In a robot joint, the fixed toothed ring of a reducer must be held down in its housing, and the motor above it centred. One part should do both; 30 are needed a year.

Measured up from the toothed ring's upper face, on the joint's axis:

- The housing bore is Ø155.02, and its rim is at 17 mm. The motor's flange, 142 mm square, lies on that rim with its four corners only.
- The motor's spigot is Ø110 and reaches 3 mm below the rim.
- The toothed ring has twelve Ø9 holes on radius 70, over M8 threads in the housing.
- A flexing cup, Ø113.5, ends level with the toothed ring and must not be touched.
- The reducer's reaction torque peaks at 800 N m.
- It works in grease, which must not leak out past the motor.

Twelve M8 screws pass through this ring and the toothed one into the housing. Drawn to 24 N m, each gives about 15 kN, so friction holds 12 × 15 kN × 0.15 × 0.07 m = 1,890 N m against the 800 N m peak. Under each head that is 15,000/69 = 217 MPa, which is why the ring is 7075-T6.

It is turned and parted off, with the holes counterbored on the mill. The outside is Ø154.98 to centre in the housing. The height is 16.8 mm, 0.2 mm below the rim, so the motor's flange seats on the housing and not on the ring. Along the flange's four sides up to 6.5 mm of the ring lies open, both its fits have play, and the screw holes lead up past the heads. So liquid gasket on both faces of the toothed ring, inside the circle of screws, and round the spigot keeps the grease in.

The upper bore, Ø110.04, centres the spigot, which enters it by 2.8 mm. The lowest 3 mm opens to Ø118 to clear the flexing cup. Counterbores 8.5 mm deep sink the 8 mm heads below the motor's flange. They leave only 0.7 mm of wall outside, which the housing bore backs.

The part in build123d (millimetres):

```python
"""Motor ring. Clamps the circular spline and centres the motor."""

import math
from build123d import *

CLEAR = {3: 3.4, 4: 4.5, 5: 5.5, 6: 6.6, 8: 9, 10: 11, 12: 13.5, 20: 22}
COUNTERBORE = {4: 8, 5: 10, 6: 11, 8: 13.5, 10: 17.5}
PLAY = 0.04
CLOSE = 0.02


def circle_of(radius, count, start=0):
    return [(radius * math.cos(a), radius * math.sin(a)) for a in (math.radians(start + 360 * k / count) for k in range(count))]


BIG_MOTOR = dict(flange=142, thick=16, bolts=85, pilot=110, body=(125, 170), brake=(104, 240), tacho=(90, 303), encoder=(77, 346), shaft=19, collar=8.8, reach=35.5, key=(6, 2.8), end=6)
BIG_REDUCER = dict(outer=155, width=19, circle=70, hole=9, length=58.5, pitch=114.3, boss=72, thick=9.6, bore=32, boss_circle=27, bolt=12, proud=8.2, hub=41.9, shaft=19, key=(6, 2.8))
MOTOR_FACE = 166
SPLINE_SEAT = 130
SEAL = (100, 120, 12)
SINKING = (Align.CENTER, Align.CENTER, Align.MAX)


def above(z):
    return Location((0, 0, z))


def holes(face, points, d, depth):
    with Locations(face), Locations(*points):
        Cylinder(d / 2, depth, align=SINKING, mode=Mode.SUBTRACT)


def counterbored(face, points, size, sink, depth):
    holes(face, points, CLEAR[size], depth)
    holes(face, points, COUNTERBORE[size], sink)


def outline(points, plane=Plane.XY):
    """A closed outline; a third number rounds that corner."""
    with BuildSketch(plane) as sketch:
        with BuildLine():
            Polyline(*[p[:2] for p in points], close=True)
        make_face()
        for x, y, radius in [p for p in points if len(p) > 2]:
            fillet(sketch.vertices().sort_by_distance((x, y, 0))[0], radius)
    return sketch.sketch


def stepped(start, outside, inside=(), edge=0.5):
    """Half the section of a turned piece. Steps are (diameter, up to z); every outer corner gets a lead-in."""
    def run(steps):
        return [(d / 2, z) for (d, end), begin in zip(steps, [start, *(z for _, z in steps)]) for z in (begin, end)]
    points = run(outside) + run(inside or [(0, outside[-1][1])])[::-1]
    broken = []
    for a, b, c in zip([points[-1], *points], points, [*points[1:], points[0]]):
        u, v = Vector(*b) - Vector(*a), Vector(*c) - Vector(*b)
        if b[0] > 0 and u.cross(v).Z > 0 and min(u.length, v.length) > 2.5 * edge > 0:
            broken += [tuple(Vector(*b) + way.normalized() * edge)[:2] for way in (-u, v)]
        else:
            broken.append(b)
    return outline(broken, Plane.XZ)


r, high = BIG_REDUCER, MOTOR_FACE - SPLINE_SEAT - BIG_REDUCER["width"] - 0.2
with BuildPart() as ring:
    revolve(stepped(0, [(r["outer"] - CLOSE, high)], [(SEAL[1] - 2, 3), (BIG_MOTOR["pilot"] + PLAY, high)]))
    counterbored(above(high), circle_of(r["circle"], 12), 8, 8.5, high)

result = ring.part
```
